- Joins the ends of a motor's twelve stator coils: four in series for each of three phases, then a star. 3.4 A continuous, 10 A peak, 230 V between phases.
- Angles are from the middle of tooth 0; the teeth are 30 degrees apart.
- Coil ends: 24 wires of 0.6 mm stand up at radius 24.9, 7.5 degrees either side of each tooth.
- Three supply leads of 0.5 mm² arrive from behind.
- Temperature sensors on teeth 0, 1 and 2 each send two 1 mm leads up, side by side, at radius 23.5.
- It rests on an insulator's rim, 55 to 57.6 mm across, which has three lugs 4 mm wide and 2 mm high at 0, 120 and 240 degrees.
- At assembly an 18 mm shaft passes through. A 25 mm hub turns 4.5 mm behind the rim. Three earthed brake screws have their heads, 5.7 mm across, 5.1 mm behind the rim at radius 26, at 82.5, 202.5 and 322.5 degrees.
- 3,000 a year.

Twenty-four wires have to meet in a flat space, and joining them by hand invites crossed coils. A ring of FR4, 1.6 mm thick, puts every joint in a fixed place and leaves 2.9 mm to the turning hub.

The outside is 57.6 mm, the same as the rim. Three notches 4.4 mm wide fit over the lugs, so the board is clocked before soldering. The lugs stand 0.4 mm above it. The 23 mm bore clears the shaft by 2.5 mm all round.

The coil ends enter 0.9 mm holes, 15 degrees apart, which is 6.5 mm from one to the next. Three of them come up under the brake's screw heads, 3.5 mm behind the board, so every end is cut to stand at most 1 mm proud, which leaves 2.5 mm of air. The three supply leads have 1.2 mm holes further in, at radius 21.5, so that they stand clear of the coil joints. Three 2.4 mm holes let the sensor leads through without touching the circuit.

A blank with bare holes would join nothing, so both faces carry 70 µm copper, in tracks 1.2 mm wide and at least 1 mm apart for the 230 V. At 3.4 A such a track warms by less than 10 degrees. Ten arcs lie in three lanes between radius 13.7 and 19.3 on the front face, with spokes to the coil ends on the back. They put every third coil in series and join the last three ends in the star. Each of the 21 spokes has its own plated 0.6 mm hole through to its arc, and the other three coil ends each have a short track inward to their supply hole. The coil and supply holes are plated too, with 2 mm pads for the solder.

CAD program (CadQuery, mm):

```python
"""Connection board."""

import math
import cadquery as cq

TEETH = 12
INSULATOR_OD = 57.6
BOARD_T, BOARD_ID, NOTCH_W = 1.6, 23, 4.4
NOTCH_R, NOTCH_CORNER = 27.1, 0.6
COIL_PAD_R, COIL_PAD_HOLE, PHASE_PAD_R = 24.9, 0.9, 21.5
PHASE_PAD_HOLE, PAD_SPREAD = 1.2, 7.5
SENSOR_R = 23.5
SENSOR_HOLE = 2.4
COPPER_T, TRACK_W, PAD_D = 0.07, 1.2, 2
VIA_HOLE = 0.6  # this, the coil holes and the supply holes are plated, and sized as finished
ARC_R, ARC_OVERRUN = (14.3, 16.5, 18.7), 4  # three lanes 1 mm apart; each arc runs 4 degrees past its end spokes
PITCH = 360 / TEETH
SENSOR_ANGLES = [k * PITCH for k in range(3)]  # one on a coil of each phase


def polar(radius, angle):
    return (radius * math.cos(math.radians(angle)), radius * math.sin(math.radians(angle)))


COIL_PADS = [[polar(COIL_PAD_R, k * PITCH + way * PAD_SPREAD) for way in (-1, 1)] for k in range(TEETH)]
PHASE_PADS = [polar(PHASE_PAD_R, k * PITCH - PAD_SPREAD) for k in range(3)]
PADS = [*PHASE_PADS, *[pad for pair in COIL_PADS for pad in pair]]
# Each arc's radius and the angles of its spokes: coil k leads on to coil k + 3, and the last three coils end in the star
ARCS = [(ARC_R[k % 3], [k * PITCH + PAD_SPREAD, (k + 3) * PITCH - PAD_SPREAD]) for k in range(TEETH - 3)]
ARCS += [(ARC_R[0], [k * PITCH + PAD_SPREAD for k in range(TEETH - 3, TEETH)])]
SPOKES = [(r, a) for r, angles in ARCS for a in angles]
SUPPLY_TRACKS = [(PHASE_PAD_R, k * PITCH - PAD_SPREAD) for k in range(3)]


def bare_board():
    notches = (
        cq.Workplane("XY")
        .polarArray(NOTCH_R + NOTCH_W, 0, 360, 3)
        .rect(2 * NOTCH_W, NOTCH_W)
        .extrude(BOARD_T)
        .edges("|Z")
        .fillet(NOTCH_CORNER)
    )
    return (
        cq.Workplane("XY")
        .circle(INSULATOR_OD / 2)
        .circle(BOARD_ID / 2)
        .pushPoints([polar(SENSOR_R, a) for a in SENSOR_ANGLES])
        .circle(SENSOR_HOLE / 2)
        .extrude(BOARD_T)
        .cut(notches)
    )


def front_copper():
    """The arcs, and a pad round each soldered hole."""
    copper = cq.Workplane("XY")
    for r, angles in ARCS:
        start, end = angles[0] - ARC_OVERRUN, angles[-1] + ARC_OVERRUN
        middle = (start + end) / 2
        outer, inner = r + TRACK_W / 2, r - TRACK_W / 2
        copper = (
            copper.moveTo(*polar(outer, start))
            .threePointArc(polar(outer, middle), polar(outer, end))
            .lineTo(*polar(inner, end))
            .threePointArc(polar(inner, middle), polar(inner, start))
            .close()
        )
    return copper.pushPoints(PADS).circle(PAD_D / 2).extrude(-COPPER_T)


def back_copper():
    """The spokes and the supply tracks, and a pad round each soldered hole."""
    tracks = cq.Workplane("XY", origin=(0, 0, BOARD_T))
    for r, a in SPOKES + SUPPLY_TRACKS:
        tracks = tracks.pushPoints([polar((COIL_PAD_R + r) / 2, a)]).slot2D(COIL_PAD_R - r + TRACK_W, TRACK_W, a)
    pads = cq.Workplane("XY", origin=(0, 0, BOARD_T)).pushPoints(PADS).circle(PAD_D / 2).extrude(COPPER_T)
    return tracks.extrude(COPPER_T).union(pads)


board = bare_board().union(front_copper()).union(back_copper())

result = (
    board.copyWorkplane(cq.Workplane("XY", origin=(0, 0, BOARD_T + COPPER_T)))
    .pushPoints([pad for pair in COIL_PADS for pad in pair])
    .hole(COIL_PAD_HOLE)
    .pushPoints(PHASE_PADS)
    .hole(PHASE_PAD_HOLE)
    .pushPoints([polar(r, a) for r, a in SPOKES])
    .hole(VIA_HOLE)
)
```
